- Middle reduction of a toy's wheel drive: it takes motion from one gear and passes it to the next, 3.6:1 each time.
- Heights are from the gearbox's middle plane, along a fixed 2 mm steel pin.
- Driving gear: 10 teeth, module 0.5, 20°, shift +0.4, heights 15.6 to 19.4, centre 11.55 away. A 16.7 wheel on the same centre spans 19.4 to 21.6.
- Driven gear: 36 teeth, module 0.5, shift -0.4, heights 9.2 to 12.2, centre 11.55 away on the other side.
- The driven gear's 3 mm axle runs on past it; a clutch piece on it ends at height 16.4.
- Thrust faces: 8.8 and 22.1.
- Worst torque at the driven gear: 0.035 N m. This gear runs at about 625 rpm, greased.
- 200,000 a year.

The centre distances and ratios fix a 36-tooth wheel and a 10-tooth pinion. Moulding them as one acetal piece keeps them in line and lets them run on bare steel.

- The wheel is 2.2 wide at 16.8 to 19.0, 0.4 above the clutch piece. Its 9.35 tip radius passes the axle by 0.7.
- The pinion is shifted by +0.4, because ten teeth at 20° would otherwise be undercut. At 0.035 N m its teeth carry 0.035 / 0.009 = 3.9 N.
- A 5.4 hub runs up to 21.9 and clears the neighbouring wheel by 0.5. The whole gear has 0.4 of end float.
- The bore is 2.12.

The gate must not touch a running face, so it sits in a step 0.6 deep in the hub's end.

The model, in CadQuery:

```python
"""Second gear."""

import math
import cadquery as cq


def tan(degrees):
    return math.tan(math.radians(degrees))


def polar(centre, radius, degrees):
    return (centre[0] + radius * math.cos(math.radians(degrees)), centre[1] + radius * math.sin(math.radians(degrees)))


MODULE = 0.5
SHIFT = 0.4
RUNNING = 0.12
STAGES = [(8, 32), (10, 36), (10, 36)]
GEAR_W = 2.2
FIRST_Y = 19.4
SECOND_Y = 16.8
OUTPUT_Y = 9.2
PIN_D = 2
GEAR_HUB_D, GEAR_HUB_TO, GATE_STEP_X, GATE_STEP_H = 5.4, FIRST_Y + GEAR_W + 0.3, 1.6, 0.6


def tooth_outline(teeth, shift, z):
    """Involute teeth of 20 degrees; the first points along x. The tips are long enough to keep one pair in mesh at the bores' full play."""
    pitch = MODULE * teeth / 2
    base, tip, root = pitch * math.cos(math.radians(20)), pitch + MODULE * (shift + (0.9 if shift > 0 else 1.1)), pitch - MODULE * (1.25 - shift)

    def involute(radius):
        a = math.acos(min(base / radius, 1))
        return math.tan(a) - a

    def at(radius, side, k):
        half = math.degrees((math.pi / 2 + 2 * shift * tan(20) - 0.06) / teeth + involute(pitch) - involute(radius))
        return polar((0, 0), radius, 360 * k / teeth + side * half)

    radii = [base + (tip - base) * share for share in (0, 0.15, 0.4, 0.7, 1)]
    profile = cq.Workplane("XY", origin=(0, 0, z)).moveTo(*at(base, -1, 0))
    for k in range(teeth):
        rising, falling = [at(r, -1, k) for r in radii], [at(r, 1, k) for r in reversed(radii)]
        profile = (
            profile.spline(rising[1:], includeCurrent=True)
            .lineTo(*falling[0])
            .spline(falling[1:], includeCurrent=True)
            .lineTo(*at(root, 1, k))
            .lineTo(*at(root, -1, k + 1))
        )
        if k < teeth - 1:
            profile = profile.lineTo(*at(base, -1, k + 1))
    return profile.close()


stage = 1
pinion_from = OUTPUT_Y - 0.2
wheel_from = SECOND_Y

wheel = tooth_outline(STAGES[stage][1], -SHIFT, wheel_from).extrude(GEAR_W)
pinion = tooth_outline(STAGES[stage + 1][0], SHIFT, pinion_from).extrude(wheel_from - pinion_from)
hub_from = wheel_from + GEAR_W
hub = cq.Workplane("XY", origin=(0, 0, hub_from)).circle(GEAR_HUB_D / 2).extrude(GEAR_HUB_TO - hub_from, taper=0.5)

# a step in the hub's end sinks the gate's vestige under the thrust face
gate_step = (
    cq.Workplane("XZ")
    .polyline([
        (GATE_STEP_X, GEAR_HUB_TO),
        (GATE_STEP_X + GATE_STEP_H * tan(1.5), GEAR_HUB_TO - GATE_STEP_H),
        (GEAR_HUB_D, GEAR_HUB_TO - GATE_STEP_H),
        (GEAR_HUB_D, GEAR_HUB_TO),
    ])
    .close()
    .extrude(GEAR_HUB_D, both=True)
)

gear = wheel.union(pinion).union(hub).cut(gate_step)
gear = gear.faces("<Z").workplane(origin=(0, 0, 0)).hole(PIN_D + RUNNING)
gear = gear.faces("<Z").edges("%CIRCLE").chamfer(0.2)

result = gear
```
